Three small motors in a robot's elbow turn its wrist, each through one pair of spur gears. This is the driving gear of the pair, the same for all three.

- Mating wheel: module 1.5, 66 teeth, 20° pressure angle, 12 mm wide, 66 mm from the motor's gearbox shaft.
- Shaft: 14 mm with a 5 x 5 mm parallel key.
- Peak torque 43 N m, reversing at every turn of the gun; up to 315 rpm.
- Play between the teeth shows at the spray gun: 0.07 mm for the pair at most.
- The gear must not creep along the shaft.
- Runs in grease. 180 a year.

The centre distance leaves (2 × 66 / 1.5) - 66 = 22 teeth, so the pair reduces 3:1 and the pinion is 36 mm across.

At peak the teeth carry 43 / 0.0165 = 2.6 kN. Over 12 mm of width that is about 440 MPa of bending at the root, with a form factor of 0.33, and it reverses. The gear is therefore hobbed in 16MnCr5 and case-hardened. Its teeth are 0.035 mm thin, half of the allowed play. Hardening can warp them by a few hundredths, too much for that play, so they are hobbed slightly full and then lapped with their wheel down to this size. The two stay together as a pair.

Between the keyway and the tooth roots 5.3 mm of steel remain. Beside the teeth a hub 26 mm across and 10 long holds an M4 set screw, opposite the key. It stops the gear from creeping without weakening the toothed part. Total length is 22 mm, with 0.4 mm chamfers to ease the gear on to the shaft.

CAD program (CadQuery, mm):

```python
"""Wrist pinion."""

import math
import cadquery as cq

LEAD = 0.4  # lead-in of bores and spigots
PRESSURE_ANGLE = 20
WRIST_BACKLASH = 0.035
KEY_WIDTH, KEY_HEIGHT, KEY_DEPTH = 5, 5, 3  # DIN 6885 by shaft
KEY_ROOM, KEY_PLAY = 0.3, 0.01  # over a key, and beside it

MODULE, COUNT = 1.5, 22
BORE, HUB, TIP = 14, 26, 36
FACE_WIDTH, HEIGHT = 12, 22
GRUB, GRUB_Z, GRUB_DEPTH = 4, 17, 7


def polar(r, angle):
    return r * math.cos(math.radians(angle)), r * math.sin(math.radians(angle))


def tooth_gap():
    """The gap beside the involute spur tooth on +X."""
    r = MODULE * COUNT / 2
    base, root, tip = r * math.cos(math.radians(PRESSURE_ANGLE)), r - 1.25 * MODULE, r + MODULE

    def involute(radius):
        return math.tan(math.acos(base / radius)) - math.acos(base / radius)

    low, high = max(base, root), tip + 0.2
    flank = [
        (q, math.degrees(math.pi / 2 / COUNT - WRIST_BACKLASH / 2 / r + involute(r) - involute(q)))
        for q in (low, (2 * low + high) / 3, high)
    ]
    left = [polar(q, a) for q, a in flank]
    right = [polar(q, 360 / COUNT - a) for q, a in flank]
    return (
        cq.Workplane("XY")
        .moveTo(*left[0])
        .threePointArc(left[1], left[2])
        .lineTo(*right[2])
        .threePointArc(right[1], right[0])
        .lineTo(*polar(root, 360 / COUNT - flank[0][1]))
        .lineTo(*polar(root, flank[0][1]))
        .close()
        .extrude(FACE_WIDTH)
    )


# Turned blank, (radius, z)
blank = (
    cq.Workplane("XZ")
    .polyline([
        (BORE / 2 + LEAD, 0),
        (TIP / 2 - LEAD, 0),
        (TIP / 2, LEAD),
        (TIP / 2, FACE_WIDTH - LEAD),
        (TIP / 2 - LEAD, FACE_WIDTH),
        (HUB / 2, FACE_WIDTH),
        (HUB / 2, HEIGHT - LEAD),
        (HUB / 2 - LEAD, HEIGHT),
        (BORE / 2 + LEAD, HEIGHT),
        (BORE / 2, HEIGHT - LEAD),
        (BORE / 2, LEAD),
    ])
    .close()
    .revolve(360, (0, 0, 0), (0, 1, 0))
)

# Teeth
gap = tooth_gap().val()
gaps = cq.Workplane("XY").newObject(
    [gap.rotate(cq.Vector(0, 0, 0), cq.Vector(0, 0, 1), 360 * k / COUNT) for k in range(COUNT)]
)

# Keyway on +X
keyway_top = BORE / 2 + KEY_HEIGHT - KEY_DEPTH + KEY_ROOM
keyway = cq.Workplane("XY").box(
    keyway_top, KEY_WIDTH + KEY_PLAY, HEIGHT, centered=(False, True, False)
)

# Tapped hole for the grub screw, opposite the keyway
grub = cq.Workplane("YZ", origin=(-HUB / 2, 0, GRUB_Z)).circle(GRUB / 2).extrude(GRUB_DEPTH)

result = blank.cut(gaps).cut(keyway).cut(grub)
```
